We need the cabin shell of a toy helicopter, the part that gives it its face. It should lift off by hand and weigh as little as possible; the moulder's thinnest wall is 0.7 mm.

Datum: mast axis at x = 0, x aft, z above the floor, mm. It hangs on two pegs at x -1.5, z 35, each 1.6 in diameter, with tips 30.8 apart and shoulders 24.8 apart. Further forward, the two side frames have slots 0.9 high at z 23, open to the front at x -28 and ending at x -24.7; the frames are about 19 wide there. They widen aft under the shell, to 24 at x -11, and their tops are at z 27.

It covers a cell 13 wide (x -28 to -5, z 24 to 29) and a board 14 wide whose front edge is at x -34, z 15. The switch and charging socket under the board must stay reachable from below. An infrared emitter also points down from the board, at x -30; its sleeve is 4.75 in diameter, ends at z 5.6 and needs a free view downward. A flybar can dip to z 46 at 37 from the mast. Nose no further than x -75. 500,000 a year.

PP bends without cracking, so the shell can be its own spring. It is moulded with a 0.7 mm wall, the thinnest allowed, and opens toward the back so that the core pulls out lengthwise.

The nose reaches x -66.4. The roof slopes down ahead of the mast and leaves about 3 mm under a fully dipped flybar. A crease between roof and side panes gives the cabin its shape. The belly is open beneath the emitter, switch and socket, and the roof is cut away round the mast.

Two wings run back past the pegs, with 1.8 mm holes for the 1.6 mm pins. Each wing springs out about 2.7 mm to pass a peg's tip. The pegs alone would let the nose swing up and down, so two inner ribs slide into the frames' slots. They are 0.7 mm thick at the rear and thicken forward, which lets the core release.

The model, in build123d:

```python
"""Canopy."""

import functools
import math
from itertools import accumulate
from build123d import *

LEFT, RIGHT = 1, -1  # the left side lies toward -y
CANOPY_WALL = 0.7
PIVOT_PLAY = 0.2
CANOPY_ROWS = [
    (-66.4, 21.7, 0.5, 0.6, 21.3, 0.7, 21, 20.3, 0.56),
    (-65.8, 23.8, 1.6, 2.1, 22.2, 2.3, 21, 18.6, 0.58),
    (-64, 26.6, 2.5, 3.5, 23.6, 3.9, 21, 16.8, 0.62),
    (-60, 31, 3.7, 5.2, 25, 5.8, 20.8, 14.8, 0.66),
    (-54, 35.4, 4.9, 7, 26.6, 7.8, 20.6, 12.7, 0.7),
    (-48, 38.6, 5.8, 8.3, 28.8, 9.4, 20.6, 11, 0.73),
    (-44, 40.3, 6.3, 9, 30.2, 10.3, 20.6, 8, 0.76),
    (-34, 43.3, 7.3, 10.4, 33.6, 11.9, 21, 2, 0.84),
    (-25.4, 44.8, 7.8, 11, 36.4, 12.9, 22, -1.6, 0.91),
    (-23.4, 46, 8.5, 11.45, 36.9, 13.05, 22.2, -2.2, 0.92),
    (-18, 46.9, 9, 11.85, 37.7, 13.3, 23, -3, 0.94),
    (-15, 48.6, 9.8, 12.1, 38.2, 13.45, 24, -3.5, 0.95),
    (-9, 53, 10.6, 12.5, 39, 13.6, 25, -4, 0.96),
    (0, 56, 11.3, 12.85, 40, 13.8, 26, -4.5, 0.96),
    (13, 57.5, 11.8, 13.2, 41, 14.05, 27, -5, 0.96),
]
CANOPY_END = 11  # x of the wing tips
EAVES_OUT, EAVES_DOWN = 0.93, 0.21  # the crease between roof and side panes, as shares of the roof's half width and of the height from sill to crown
CANOPY_SIDE = [(-70, 9.2, 0), (-18.6, 9.9, 1.5), (-17.4, 24, 6), (-2, 32.4, 8), (7, 34.6, 5), (CANOPY_END, 41, 5), (CANOPY_END, 47.2, 2), (-70, 48.3, 0)]  # x, z, corner radius
PEG_AT = (-1.5, 35)
PEG_D = 1.6
RAIL_Z, RAIL_FROM, RAIL_TO, RAIL_Y, RAIL_T = 23, -42, -25, 8.7, 0.7  # ribs in the canopy that slide into the side frames
CASE_HALF = 7.5


def tan(degrees):
    return math.tan(math.radians(degrees))


def outline(corners):
    """A flat face through corners (x, y, radius)."""
    face = Face(Wire.make_polygon([corner[:2] for corner in corners]))
    for x, y, radius in corners:
        if radius:
            face = face.fillet_2d(radius, [face.vertices().sort_by_distance((x, y, 0))[0]])
    return face if face.normal_at().Z > 0 else -face


def rod(start, end, d, d_end=None):
    """A round rod, or a cone if its end has another diameter."""
    start, way = Vector(start), Vector(end) - Vector(start)
    plane = Plane(start, z_dir=way)
    return Solid.make_cone(d / 2, d_end / 2, way.length, plane) if d_end and d_end != d else Solid.make_cylinder(d / 2, way.length, plane)


def stud(at, start, end, d, draft=0.0):
    """A rod across the body at (x, z), from start to end on the left of the middle plane; with draft it narrows toward its end."""
    return rod((at[0], -start, at[1]), (at[0], -end, at[1]), d, d - 2 * abs(end - start) * tan(draft))


def bezier(controls, t):
    while len(controls) > 1:
        controls = [a + (b - a) * t for a, b in zip(controls, controls[1:])]
    return controls[0]


def eased(rows, count):
    """Rows at even steps, on curves that pass through the given ones and never overshoot them."""
    steps = [math.hypot(b[0] - a[0], b[1] - a[1]) for a, b in zip(rows, rows[1:])]
    rates = [[(v - u) / step for u, v in zip(a, b)] for a, b, step in zip(rows, rows[1:], steps)]
    slopes = [rates[0], *([2 * p * q / (p + q) if p * q > 0 else 0 for p, q in zip(a, b)] for a, b in zip(rates, rates[1:])), rates[-1]]
    starts, out = [0, *accumulate(steps)], []
    for i in range(count):
        s = starts[-1] * i / (count - 1)
        k = max(k for k in range(len(steps)) if starts[k] <= s)
        t, h = (s - starts[k]) / steps[k], steps[k]
        out.append([(1 + 2 * t) * (1 - t) ** 2 * a + t * (1 - t) ** 2 * h * p + t * t * (3 - 2 * t) * b + t * t * (t - 1) * h * q
                    for a, b, p, q in zip(rows[k], rows[k + 1], slopes[k], slopes[k + 1])])
    return out


EAVES, SILL = 5, 9  # their places among the points of a half section


def canopy_half_section(x, crown, roof, sill, sill_z, waist, waist_z, keel, full):
    """Points from the crown over the eaves, the sill and the waist to the keel."""
    top = [Vector(x, 0, crown), Vector(x, 0.55 * roof, crown), Vector(x, EAVES_OUT * roof, crown - EAVES_DOWN * (crown - sill_z))]
    pane = [top[-1], Vector(x, 0.45 * top[-1].Y + 0.55 * sill, (top[-1].Z + sill_z) / 2), Vector(x, sill, sill_z)]
    flank = [pane[-1], Vector(x, waist, waist_z + 0.6 * (sill_z - waist_z)), Vector(x, waist, waist_z)]
    belly = [flank[-1], Vector(x, waist, waist_z + full * (keel - waist_z)), Vector(x, full * waist, keel), Vector(x, 0, keel)]
    return [bezier(curve, k / count) for curve, count in ((top, EAVES), (pane, SILL - EAVES), (flank, 5), (belly, 8)) for k in range(count)] + [belly[-1]]


@functools.cache
def canopy_body(wall=0.0):
    """The canopy's whole skin as one solid, or with wall the room inside it."""
    grid, sections = [canopy_half_section(*row) for row in eased(CANOPY_ROWS, 52)], []
    for i in range(2 * bool(wall), len(grid)):
        half, before, after = [], grid[max(i - 1, 0)], grid[min(i + 1, len(grid) - 1)]
        for k, point in enumerate(grid[i]):
            along = (point - grid[i][k - 1]).normalized() + (grid[i][k + 1] - point).normalized() if 0 < k < len(before) - 1 else Vector(0, -1 if k else 1, 0)
            out, lengthwise = Vector(0, -along.Z, along.Y).normalized(), after[k] - before[k]
            mitre = 2 / along.length if k == EAVES else 1
            half.append(point - out * wall * mitre * math.hypot(1, lengthwise.dot(out) / lengthwise.X) + Vector(wall * (i == len(grid) - 1), 0, 0))
        other = [Vector(p.X, -p.Y, p.Z) for p in half]
        roof, hull = other[EAVES:0:-1] + half[: EAVES + 1], half[SILL:] + other[-2 : SILL - 1 : -1]
        curves = (roof, half[EAVES : SILL + 1], hull, other[SILL : EAVES - 1 : -1])
        sections.append(Wire([Edge.make_spline(points, parameters=list(range(len(points)))) for points in curves]))
    return Solid.make_loft(sections)


def canopy_side():
    """The canopy's outline from the side, which opens it at the mast, the belly and the back."""
    return Solid.extrude(Plane.XZ.offset(-30) * outline(CANOPY_SIDE), (0, -60, 0))


def canopy_rails():
    """Two ribs that thin toward the back, each from its edge out into the wall."""
    lean, rails = (RAIL_TO - RAIL_FROM) * tan(0.6), []
    for side in (LEFT, RIGHT):
        ends = [Wire.make_polygon([(x, side * y, RAIL_Z + way * (RAIL_T / 2 + more)) for y, way in ((RAIL_Y - more, -1), (20, -1), (20, 1), (RAIL_Y - more, 1))])
                for x, more in ((2 * RAIL_FROM - RAIL_TO, 2 * lean), (RAIL_TO, 0))]
        rails.append(Solid.make_loft(ends, ruled=True))
    return rails


def canopy_holes():
    return [stud(PEG_AT, side * CASE_HALF, side * 40, PEG_D + PIVOT_PLAY) for side in (LEFT, RIGHT)]


@functools.cache
def canopy_room():
    return canopy_body(CANOPY_WALL).cut(*canopy_rails())


with BuildPart() as canopy:
    add(canopy_body())
    add(canopy_room(), mode=Mode.SUBTRACT)
    add(canopy_side(), mode=Mode.INTERSECT)
    add(canopy_holes(), mode=Mode.SUBTRACT)

result = canopy.part
```
